- Pushes a magnetic ink cup to and fro over a printing plate, without pressing on it.
- Datum: the cup's axis; x to the right. The underside lies 31 mm above the plate.
- Four studs, 12 mm across and 16 mm long, hang below and surround the cup. Each is held by an M3 screw from below, at x = ±35, y = ±39.5 mm. The screws reach 6 mm above the studs and are turned now and then to suit another cup.
- At x = 46 a steel flange, 48 mm wide and 6 mm thick, stands upright and carries this part.
- Drag on the cup: up to 60 N either way.
- Room: 75 mm to the left, where a pad moves up and down.
- Ink and solvent are near. 400 a year.

Drag of 60 N is small, so the threads set the thickness: 6 mm gives each M3 two diameters, which lasts when the studs are reset often. The part is S235, laser cut, welded to the flange along its right edge, then tapped and powder coated with the threads masked.

The plate runs from x = -44 to 46 and is 94 mm wide, which leaves 6 mm of steel outside the stud holes. A round opening of 72 mm shows the cup from above and takes 0.2 kg off the moving head. The ring left around it is 8 mm wide at its narrowest, at the left and in the middle of both long sides. There, 30 N a side at the tips of the studs, 19 mm below the plate's middle, bends 8 x 6 mm with 570 N·mm, or 12 MPa.

The long sides have shallow recesses, 46 mm long and 3 mm deep, and the left corners are chamfered 4 mm.

CAD program (FreeCAD, mm):

```python
"""Yoke."""

import math
import FreeCAD as App
import Part
from FreeCAD import Vector

MEDIUM = 6
M3 = 3
ARM_X = 221
YOKE_X = 163
YOKE_LEFT = 44
YOKE_W = 94
YOKE_BORE = 72
YOKE_RIGHT = ARM_X - 2 * MEDIUM - YOKE_X
YOKE_CHAMFER, YOKE_GAP, YOKE_GAP_D = 4, 46, 3
CUP_D, CUP_PLAY = 90, 0.5  # the four studs stand round a standard ink cup whose ring is 90 x 82
STUD_D = 12
STUD_X = 35
STUD_OFFSET = 1.5
STUD_Y = math.sqrt(((CUP_D + CUP_PLAY + STUD_D) / 2 + STUD_OFFSET) ** 2 - STUD_X**2)
STUDS = [(x, y) for x in (-STUD_X, STUD_X) for y in (-STUD_Y, STUD_Y)]

gap_outline = Part.makePolygon(
    [
        Vector(-YOKE_GAP / 2, -YOKE_W / 2, 0),
        Vector(YOKE_GAP / 2, -YOKE_W / 2, 0),
        Vector(YOKE_GAP / 2 - YOKE_GAP_D, -YOKE_W / 2 + YOKE_GAP_D, 0),
        Vector(-YOKE_GAP / 2 + YOKE_GAP_D, -YOKE_W / 2 + YOKE_GAP_D, 0),
        Vector(-YOKE_GAP / 2, -YOKE_W / 2, 0),
    ]
)
gap = Part.Face(gap_outline).extrude(Vector(0, 0, MEDIUM))

yoke = Part.makeBox(YOKE_LEFT + YOKE_RIGHT, YOKE_W, MEDIUM, Vector(-YOKE_LEFT, -YOKE_W / 2, 0))
left_corners = [
    edge for edge in yoke.Edges if all(abs(v.X + YOKE_LEFT) < 1e-6 for v in edge.Vertexes) and edge.BoundBox.ZLength > MEDIUM / 2
]
yoke = yoke.makeChamfer(YOKE_CHAMFER, left_corners)
yoke = yoke.cut(gap)
yoke = yoke.cut(gap.mirror(Vector(0, 0, 0), Vector(0, 1, 0)))
yoke = yoke.cut(Part.makeCylinder(YOKE_BORE / 2, MEDIUM))
for x, y in STUDS:
    yoke = yoke.cut(Part.makeCylinder(M3 / 2, MEDIUM, Vector(x, y, 0)))

result = yoke
Part.show(result)
```
